A soldering iron rides on a small rail carriage so that it can give way when its tip meets the board. When the tip is in the air, the carriage has to rest on something at the lower end of its rail. That is your piece.

The rail is screwed to an upright mount, 30 mm wide and 6 mm thick. The mount's lower end is flat and has two M3 threads, 7 mm either side of the middle and 3 mm from its back. Measured from that back, the carriage fills the space from 9 to 19 mm and comes down level with the mount's lower end. The iron's holder begins at 19 mm and must stay untouched. The iron rests with about 3 N.

The tip, at 450 °C, is some 80 mm below. Two per machine, 400 a year.

With only 3 N to carry, a flat plate under the mount's end is enough. It measures 18 × 30 mm and is laser-cut from 2 mm DC01 sheet, tumbled and zinc plated. Steel does not mind the warmth from the iron.

It is as wide as the mount and reaches 18 mm from its back. That puts 9 mm of plate under the 10 mm deep carriage and keeps 1 mm clear of the holder's plane. Since the carriage's lowest position is level with the mount's end, the plate needs no bend or step. It also closes the rail's end, so the carriage cannot run off.

The load pushes the plate away from the mount, so it hangs on its two screws, 3 mm from the back. If all the load sat at the outer edge, the bending stress across the screw holes would be 3 × 15 / ((30 − 2 × 3.4) × 2² / 6) = 2.9 MPa, which is very little for steel. Two 3.4 mm holes take M3 screws from below, so the plate comes off without touching the iron's setting. Nothing else keeps the carriage on the rail's lower end, so let the iron cool first, and hold its holder up until the plate is back on.

CAD program (build123d, mm):

```python
"""Cushion stop."""

import math
from collections import defaultdict, namedtuple
from build123d import *

CLEAR = {2: 2.4, 3: 3.4, 4: 4.5, 5: 5.5, 6: 6.6, 8: 9}  # ISO 273, medium
THICK = 2
PZ = (0, 0, 1)
NZ = (0, 0, -1)
CUT = Mode.SUBTRACT


def grid(firsts, seconds):
    return [(a, b) for a in firsts for b in seconds]


def pair(half, middle=0):
    return [middle - half, middle + half]


Guide = namedtuple("Guide", "w h waist pitch screw sink top gap block_w block_l steel_l along across deep")
GUIDE_12_LOW = Guide(12, 8, 10, 25, 3, 4.5, 13, 3, 27, 34.7, 21.7, 15, 20, 3.5)
ARC_X = -39
MOUNT_T = 6
MOUNT_W = 30
MOUNT_SCREWS = pair(7)
CUSHION_SEAT = ARC_X + MOUNT_T
HOLDER_BACK = CUSHION_SEAT + GUIDE_12_LOW.top


def at_z(z, spots):
    return [(x, y, z) for x, y in spots]


def rods(points, way, d, length, mode=Mode.ADD):
    add([Solid.make_cylinder(d / 2, length, Plane(p, z_dir=way)) for p in points], mode=mode)


def holes(points, way, d, depth):
    rods(points, way, d, depth, CUT)


def outline(corners, radius=0):
    """A sketch through corners (u, v) or (u, v, radius)."""
    with BuildSketch() as sketch:
        ring = [c[:2] for c in corners]
        area = sum(a[0] * b[1] - a[1] * b[0] for a, b in zip(ring, ring[1:] + ring[:1]))
        Polygon(*(ring if area > 0 else ring[::-1]), align=None)
        rounds = defaultdict(list)
        for c in corners:
            rounds[c[2] if len(c) > 2 else radius].append(c[:2])
        for r, spots in rounds.items():
            if r:
                fillet([v for v in sketch.vertices() if any(math.dist((v.X, v.Y), s) < 1e-6 for s in spots)], r)
    return sketch.sketch


def oblong(us, vs, radius=0):
    return outline([(us[0], vs[0]), (us[1], vs[0]), (us[1], vs[1]), (us[0], vs[1])], radius)


def along_z(sketch, zs, mode=Mode.ADD):
    """Extrudes a sketch in (x, y)."""
    extrude(Plane.XY.offset(zs[0]) * sketch, zs[1] - zs[0], dir=PZ, mode=mode)


with BuildPart() as stop:
    along_z(oblong((0, HOLDER_BACK - ARC_X - 1), pair(MOUNT_W / 2), 1), (-THICK, 0))
    holes(at_z(0, grid([MOUNT_T / 2], MOUNT_SCREWS)), NZ, CLEAR[3], THICK)

result = stop.part
```
